We need the sliding bolt that draws a pressure door down on its seals. Measure x outward from the drive link's screw axis and height from the bolt's door-side face.

The link sits on the opposite face, on a shoulder screw with 7 mm of M6 thread. A lined guide from x = 24 to 100 leaves a way 30.6 wide and 12.2 high. When locked, the bolt runs under a fixed pad from x = 108 to 148. The pad's face is 11 mm high at its near end and falls 1 in 8 outward.

The link draws the bolt back 76 mm. It must then be clear of the pad and still be guided. The pad presses on it with up to 3 kN. It works in cabin air, without grease. Six a year.

The guide settles the section: 30 × 12 mm leaves 0.6 mm of play sideways and 0.2 mm in height. I mill it from stainless 304, lying on its side, so one set-up cuts the long faces and the ramp.

The tip is at x = 130.8. That puts 23 mm under the pad when locked and leaves 31 mm in the guide when drawn back. The last 32 mm slopes from 12 to 8 mm thick, matching the pad's 1 in 8, so the load spreads over a face: 3000 / (23 × 30) = 4.3 MPa.

Bending is worst where the bolt leaves the guide. There 3 kN acts about 19.5 mm out on a section 30 × 11.9 mm, giving 83 MPa, well under the steel's yield of about 205.

The M6 thread goes right through the 12 mm, and the tail ends 12 mm behind it.

CAD program (FreeCAD, mm):

```python
"""Hatch bolt. Its ramp of 1 in 8 runs under the keeper's shoe and draws the door down on the seals, fully only at dead centre.
It rubs with 2.5 times its load, on PTFE alone: at a friction of 0.1 the seals' 5 kN take 23 N m at the handle, and 40 N m give 9 kN."""

import math
import FreeCAD as App
import Part
from FreeCAD import Vector

THROW = 45
PAST_CENTRE = 10
LINK_L = 220
BOLT_W = 30
BOLT_T = 12
BOLT_TIP = 395
RAMP = 4
RAMP_L = 32


def sin(a):
    return math.sin(math.radians(a))


def cos(a):
    return math.cos(math.radians(a))


BOLT_PIN_R = THROW * cos(PAST_CENTRE) + math.sqrt(LINK_L**2 - (THROW * sin(PAST_CENTRE)) ** 2)

# a bolt is milled lying on its side
tip = BOLT_TIP - BOLT_PIN_R
profile = Part.makePolygon([
    Vector(-12, 0, 0),
    Vector(tip, 0, 0),
    Vector(tip, BOLT_T - RAMP, 0),
    Vector(tip - RAMP_L, BOLT_T, 0),
    Vector(-12, BOLT_T, 0),
    Vector(-12, 0, 0),
])
bolt = Part.Face(profile).extrude(Vector(0, 0, BOLT_W))
bolt = bolt.cut(Part.makeCylinder(6 / 2, BOLT_T, Vector(0, 0, BOLT_W / 2), Vector(0, 1, 0)))

result = bolt
Part.show(result)
```
